- Visible gold ring at the neck of a soap dispenser; the user grips it to unscrew the pump.
- Datum: the lower edge of the hidden screw cap that it covers and turns.
- Cap: 30.2 mm across at the datum, narrowing 1° a side up to +13.8; lock ring 0.15 mm high at +1.2. Above that a crown with 72 V teeth, 29.4 mm across and 0.6 mm deep, reaches +19.9.
- Glass: the bottle's shoulder begins at −1.1 by the neck and slopes away.
- Plunger: 11.2 mm across where it passes through the top. The head above it is 15 mm across and comes down to +22.1.
- Torque: 1.4 N m. At assembly, the two pieces meet in any angular position.
- Wet hands, soap; polished gold look.
- 200,000 a year.

A polished moulding, metallised under vacuum, gives the gold look, and ABS takes that finish well. The collar is a cup 32 mm across and 22 mm high, ribbed outside for grip. It hides the cap's lower edge by 0.9 mm and stays 1 mm clear of the pressed head. Its 12.2 mm hole leaves half a millimetre round the plunger, so the finish isn't rubbed.

The torque goes through 72 teeth inside, not through friction. The cap's teeth and mine are both pointed, so they find each other from any position. They mesh before the seat below grips, which leaves the collar free to turn those last few degrees. The seat is 0.1 mm tight on the cap, and a groove takes its lock ring.

A plain outside misses the wet grip. Soapy skin has a friction of about 0.2, so 1.4 N m on 32 mm takes a squeeze of 1.4 / (0.2 × 0.032) = 219 N, and thumb and fingers give about 100 N. So the outside has 40 upright ribs, rounded and 0.7 mm high. Skin pressed to the bottom of the gaps bears on one side of each rib, 0.7 mm in every 2.5 mm of the way round, which adds 0.7 / 2.5 = 0.28 to the friction. The same 100 N then turns (0.2 + 0.28) × 100 × 0.032 = 1.5 N m; with ribs 0.5 mm high it would turn only 1.3 N m. The ribs taper upwards and run down to the lower edge, so that the mould still opens. Across them the collar measures 33.6 mm at that edge, where the glass slopes away.

Parting line and gate lie at the lower edge, away from the polished top.

CAD program (FreeCAD, mm):

```python
"""Collar. Origin: its own lower edge, 0.9 mm below the brief's datum, the cap's lower edge."""

import FreeCAD as App
import Part
from FreeCAD import Vector
from math import cos, radians, sin, tan

DRAFT = 0.6  # degrees
ABS_GRIP = 0.1
RING_H, RING_W = 0.15, 1.2  # the ring that locks a push fit
PLAY = 0.3  # running clearance, on the diameter
DECK = 1.2
NECK_Z = 112.3
NECK_H = 10.2
EDGE_DOWN = 9.1
CLOSURE_D = 30.2
CLOSURE_DECK = 2
CLOSURE_RING_UP = 1.2
CLOSURE_DRAFT = 1
CROWN_D = 29.4
TEETH = 72
TOOTH_H = 0.6
TOOTH_RAMP = 1.5
TOOTH_PLAY = 0.1
GASKET_T = 1.5
SQUEEZE = 0.4
COLLAR_D, COLLAR_H, COLLAR_Z, COLLAR_HOLE, EDGE_R = 32, 22, 112.5, 12.2, 0.5
RIBS, RIB_H, RIB_R, RIB_L = 40, 0.7, 1, 19  # rounded ribs for wet hands, up from the lower edge
FLANGE_T = 1.6
RIM_Z = NECK_Z + NECK_H
FLANGE_Z = RIM_Z + GASKET_T - SQUEEZE
DECK_Z = FLANGE_Z + FLANGE_T
CLOSURE_Z = RIM_Z - EDGE_DOWN
CROWN_Z = DECK_Z + CLOSURE_DECK
CROWN_H = COLLAR_Z + COLLAR_H - DECK - CROWN_Z


def lean(length, draft=DRAFT):
    """What draft takes off a radius over this length."""
    return length * tan(radians(draft))


def turned(points):
    """The solid that a profile of (radius, height) points makes around the Z axis."""
    profile = Part.makePolygon([Vector(x, 0, z) for x, z in points + points[:1]])
    return Part.Face(profile).revolve(Vector(0, 0, 0), Vector(0, 0, 1), 360)


def ring(r, z, high):
    """A low V-shaped ring that stands out from the radius r, or in from it if high is negative."""
    return turned([(r - high, z - RING_W), (r + high, z), (r - high, z + RING_W)])


def serration(d):
    """The fine V teeth by which the collar turns the closure, in whatever position they meet."""
    points = []
    for k in range(2 * TEETH):
        radius, angle = d / 2 - k % 2 * TOOTH_H, radians(k * 180 / TEETH)
        points.append(Vector(radius * cos(angle), radius * sin(angle), 0))
    points.append(points[0])
    # all flanks lie equally far from the axis, so their draft scales the outline
    flank = Vector(0, 0, 0).distanceToLine(points[0], points[1] - points[0])
    scale = 1 - lean(CROWN_H) / flank
    top = [Vector(p.x * scale, p.y * scale, CROWN_H) for p in points]
    return Part.makeLoft([Part.makePolygon(points), Part.makePolygon(top)], True, True)


crown, roof, up = CROWN_Z - COLLAR_Z, COLLAR_H - DECK, CLOSURE_Z + CLOSURE_RING_UP - COLLAR_Z
r, tips = (COLLAR_D + lean(COLLAR_H)) / 2, (CROWN_D + PLAY) / 2 - TOOTH_H
seat = (CLOSURE_D - ABS_GRIP) / 2 - lean(CLOSURE_RING_UP, CLOSURE_DRAFT)
groove, teeth = ring(seat, up, RING_H), serration(CROWN_D + TOOTH_PLAY)

# each rib is a slim upright cone, sunk into the wall; it has the wall's draft, so it stands out equally far all the way up
rib = turned([(0, 0), (RIB_R, 0), (RIB_R - lean(RIB_L), RIB_L), (0, RIB_L + RIB_R)])
rib.translate(Vector(-(r + RIB_H - RIB_R), 0, 0))  # on the -X side, its seam is buried in the wall
ribs = [rib.rotated(Vector(0, 0, 0), Vector(0, 0, 1), (k + 0.5) * 360 / RIBS) for k in range(RIBS)]

# seat for the closure; the ramp points the teeth, which mesh before the seat grips
cavity = turned([
    (0, 0),
    (seat + lean(up, CLOSURE_DRAFT), 0),
    (seat - lean(crown - up, CLOSURE_DRAFT), crown),
    (tips, crown + TOOTH_RAMP),
    (tips - lean(CROWN_H - TOOTH_RAMP), roof),
    (0, roof),
])

collar = Part.makeCone(r, r - lean(COLLAR_H), COLLAR_H)
collar = collar.makeFillet(EDGE_R, [e for e in collar.Edges if e.CenterOfMass.z > COLLAR_H - 0.01])
collar = collar.fuse(ribs).removeSplitter()
collar = collar.cut(cavity).cut(Part.makeCylinder(COLLAR_HOLE / 2, COLLAR_H))
hole_edges = [
    e for e in collar.Edges
    if isinstance(e.Curve, Part.Circle) and abs(e.Curve.Radius - COLLAR_HOLE / 2) < 0.01
]
collar = collar.makeFillet(EDGE_R / 2, hole_edges)
collar = collar.cut(groove)
collar = collar.cut(teeth.translated(Vector(0, 0, crown))).removeSplitter()

result = collar
Part.show(result)
```
